The front half of an electric actuator's gearbox carries its screw, motor and outer tube. Datum: screw axis at the rear cover's joint; z forward, y up.
- Screw: 15×21×15 mm bush ending at z 33; 28 mm thrust bearing seated at z 16.5, pressing forward with 11,350 N.
- 33 mm stop buffer on a face at z 30.
- Tube: 50 mm square bore, gasketed face at z 19.8; M5 bolts pass at x ±33, y ±23.
- Motor at y 77.5: face at z 14.5, 30 mm pilot, M4 threads on a 23 mm radius at −15, 50, 130 and 195°.
- 8 mm gear pin at y 42, shim face at z 4.5; its 61.3 mm wheel reaches z 6.5.
- Cover: 3 mm dowels at x ±31.6, y 74; M5 bolt at y 107.
- Air passes between tube and gearbox.
- −25 to 65 °C, IP45, 8,000 a year.

The 11,350 N pull decides the shape. It enters at the thrust bearing, whose seat carries 11,350 / 269 mm² = 42 MPa, and leaves at the tube's end, at least 25 mm from the axis. The wall between is about 7 mm thick, and eight radial ribs, 4 mm wide and 6.5 mm high, tie it to the nose round the bush.

The neck round the motor needs only 3 mm walls. Zinc fills these and the ribs well, and die casting suits 8,000 a year. The joint and the bores for screw, pin and motor are machined in one set-up, so the gears keep their centre distances of 42 and 35.5 mm.

A 49.6 mm spigot centres the tube. The motor's screws enter from inside the gearbox, and an O-ring groove surrounds them. The 4.5 mm air hole opens in a corner of the tube's bore, outside the spigot.

The model, in CadQuery:

```python
"""Front housing."""

import math
import cadquery as cq

BOLT_X, BOLT_Y = 33, 23  # the four M5 bolts at each end of the tube
M4_CLEAR = 4.5
M5_CLEAR = 5.6
COARSE = {3: 0.5, 4: 0.7, 5: 0.8, 8: 1.25}  # thread pitches
RING_GROOVE_DEPTH = 1.15
MODULE = 1
PINION_TEETH, WHEEL_TEETH, CLUSTER_TEETH, OUTPUT_TEETH = 11, 60, 19, 65
CLUSTER_Y = MODULE * (CLUSTER_TEETH + OUTPUT_TEETH) / 2
MOTOR_Y = CLUSTER_Y + MODULE * (PINION_TEETH + WHEEL_TEETH) / 2
AXLE_SEAT_D = 7.97
AXLE_BOSS_D = 14
BOX_W, BOX_H, BOX_R = 78, 58, 6  # the square end behind the tube
BULGE_D, BULGE_Y = 75, -1.25
NECK_W, WALL, ROOM_D, DRAFT = 72.4, 3, 70.8, 1.1
TOP_BOLT_Y = MOTOR_Y + 29.5
RIB_W = 4
PARTING_H, PLATE_H, MOTOR_PAD_H, TUBE_PAD_H = 4.5, 11.5, 14.5, 19.8  # levels of the front housing
SPIGOT_D, SPIGOT_H, NOSE_D, NOSE_H, THRUST_SEAT, THRUST_SEAT_D = 49.6, 23, 34, 30, 16.5, 29.5
DOWEL_D = 3
DOWEL_DEPTH = 7.5
DOWELS = [(-31.6, 74), (31.6, 74)]
HOUSING_AXLE_BOSS = 4.5
HOUSING_AXLE_DEPTH = 5.5
TOP_BOLT_DEPTH = 9.5
AIR_AT = (21, 21)
BUSH_D = 21
PILOT_D = 30
MOTOR_RING_R = 30.25
MOUNT_R = 23
MOUNT_ANGLES = (-15, 50, 130, 195)


def polar(r, degrees):
    return r * math.cos(math.radians(degrees)), r * math.sin(math.radians(degrees))


def slope(degrees):
    return math.tan(math.radians(degrees))


def corners(x, y):
    return [(x, y), (-x, y), (-x, -y), (x, -y)]


BOLTS = corners(BOLT_X, BOLT_Y)
MOUNTS = [polar(MOUNT_R, angle) for angle in MOUNT_ANGLES]


def turned(*points, y=0):
    """A solid from (radius, z) points, revolved about the line along z at that y."""
    return cq.Workplane("XZ", origin=(0, y, 0)).polyline(points).close().revolve(360, (0, 0, 0), (0, 1, 0))


def discs(d, places=((0, 0),), z=0):
    """Circles on the level z, for bosses and holes."""
    return cq.Workplane(origin=(0, 0, z)).pushPoints(places).circle(d / 2)


def drilled(d, depth, places):
    """Blind holes that start on the level 0 and end in a drill's point."""
    hole = turned((0, 0), (d / 2, 0), (d / 2, depth), (0, depth + d / 2 / slope(70))).val()
    return cq.Workplane().pushPoints(places).eachpoint(lambda loc: hole.moved(loc))


def tapped(d, depth, places):
    """Blind threads of that depth, with the drilled hole beyond them."""
    core, end = d / 2 - COARSE[d] / 2, depth + 2 * COARSE[d]
    hole = turned(
        (0, 0), (d / 2, 0), (d / 2, depth), (core, depth), (core, end), (0, end + core / slope(70))
    ).val()
    return cq.Workplane().pushPoints(places).eachpoint(lambda loc: hole.moved(loc))


def rounded(sketch, height, taper):
    """A drafted core with rounded edges at its far end."""
    return sketch.extrude(height, taper=taper).faces(">Z").edges().fillet(1)


def square_end(inset=0, z=0):
    return (
        cq.Workplane(origin=(0, 0, z))
        .rect(BOX_W - 2 * BOX_R, BOX_H - 2 * BOX_R)
        .offset2D(BOX_R - inset)
    )


def neck(inset=0, z=0):
    """The gearbox from the screw's axis up round the motor."""
    r = NECK_W / 2 - inset
    return (
        cq.Workplane(origin=(0, 0, z))
        .moveTo(-r, 0)
        .lineTo(r, 0)
        .lineTo(r, MOTOR_Y)
        .threePointArc((0, MOTOR_Y + r), (-r, MOTOR_Y))
        .close()
    )


def notch(width, y=TOP_BOLT_Y):
    return cq.Workplane().center(0, y + 10).slot2D(20 + width, width, 90)


def gear_room(plate):
    """The room for the gears, between the bosses of bolts and dowels."""
    plate = (
        plate.cut(discs(DOWEL_D + 2.6, DOWELS).extrude(-1))
        .cut(discs(10.4, BOLTS).extrude(-1))
        .cut(notch(10).extrude(-1))
    )
    outline = plate.faces(">Z").wires().val()
    outline = outline.offset2D(-2)[0].offset2D(2)[0]
    return cq.Workplane(obj=outline).toPending()


motor, mounts = [(0, MOTOR_Y)], [(x, MOTOR_Y + y) for x, y in MOUNTS]

gear_plate = neck(WALL).extrude(-1).union(square_end(WALL).extrude(-1)).union(discs(ROOM_D).extrude(-1))
tube_plate = square_end(WALL).extrude(-1).union(discs(ROOM_D - 3).extrude(-1))
motor_room_h = MOTOR_PAD_H - WALL
top_bolt_boss = cq.Solid.makeCone(
    5.2, 5.2 + motor_room_h * slope(2.5), motor_room_h, cq.Vector(0, TOP_BOLT_Y, 0)
)
room = (
    rounded(gear_room(gear_plate), PLATE_H - WALL, 2)
    .union(discs(2 * MOUNT_R + 11.5, motor).extrude(motor_room_h, taper=2.5).cut(cq.Workplane(obj=top_bolt_boss)))
    .union(rounded(gear_room(tube_plate), TUBE_PAD_H - WALL - 0.5, 2.5).translate((0, 0, -1)))
    .union(rounded(discs(SPIGOT_D - 8), THRUST_SEAT - 0.5, 5))
    .cut(
        discs(AXLE_BOSS_D + 0.8, [(0, CLUSTER_Y)], TUBE_PAD_H)
        .extrude(HOUSING_AXLE_BOSS - TUBE_PAD_H, taper=2)
    )
)

bulge = [(0, BULGE_Y)]
housing = (
    neck(z=PARTING_H)
    .extrude(PLATE_H - PARTING_H, taper=DRAFT)
    .faces(">Z")
    .edges("not <Y")
    .fillet(1.5)
    .union(discs(NECK_W - 4, motor, PLATE_H).extrude(MOTOR_PAD_H - PLATE_H, taper=3))
    .union(square_end(z=PARTING_H).extrude(TUBE_PAD_H - PARTING_H, taper=DRAFT))
    .union(discs(BULGE_D, bulge, PARTING_H).extrude(TUBE_PAD_H - PARTING_H, taper=DRAFT))
    .union(neck(z=PARTING_H).extrude(-PARTING_H, taper=DRAFT))
    .union(square_end(z=PARTING_H).extrude(-PARTING_H, taper=DRAFT))
    .union(discs(BULGE_D, bulge, PARTING_H).extrude(-PARTING_H, taper=DRAFT))
    .union(discs(SPIGOT_D, z=TUBE_PAD_H).extrude(SPIGOT_H - TUBE_PAD_H, taper=2))  # centres the tube
    .union(discs(NOSE_D, z=SPIGOT_H).extrude(NOSE_H - SPIGOT_H, taper=3))
)
for angle in (0, 45, 90, 135):  # ribs that carry the pull of the screw
    housing = housing.union(
        cq.Workplane(origin=(0, 0, SPIGOT_H))
        .slot2D(SPIGOT_D - 2, RIB_W, angle)
        .extrude(NOSE_H - SPIGOT_H - 0.5, taper=2)
    )

r, low = MOTOR_RING_R, MOTOR_PAD_H - RING_GROOVE_DEPTH
groove = turned(
    (r - 1.1, MOTOR_PAD_H), (r - 1, low), (r + 1, low), (r + 1.1, MOTOR_PAD_H), y=MOTOR_Y
)  # for the motor's O-ring
housing = (
    housing.cut(room)
    .cut(discs(THRUST_SEAT_D).extrude(THRUST_SEAT))
    .cut(discs(BUSH_D).extrude(NOSE_H))
    .cut(discs(PILOT_D, motor).extrude(MOTOR_PAD_H))
    .cut(discs(M4_CLEAR, mounts + [AIR_AT]).extrude(TUBE_PAD_H))
    .cut(groove)
    .cut(discs(M5_CLEAR + 0.7, BOLTS).extrude(TUBE_PAD_H, taper=1))
    .cut(tapped(5, TOP_BOLT_DEPTH, [(0, TOP_BOLT_Y)]))
    .cut(drilled(DOWEL_D, DOWEL_DEPTH, DOWELS))
    .cut(discs(AXLE_SEAT_D, [(0, CLUSTER_Y)], HOUSING_AXLE_BOSS).extrude(HOUSING_AXLE_DEPTH))
)

result = housing
```
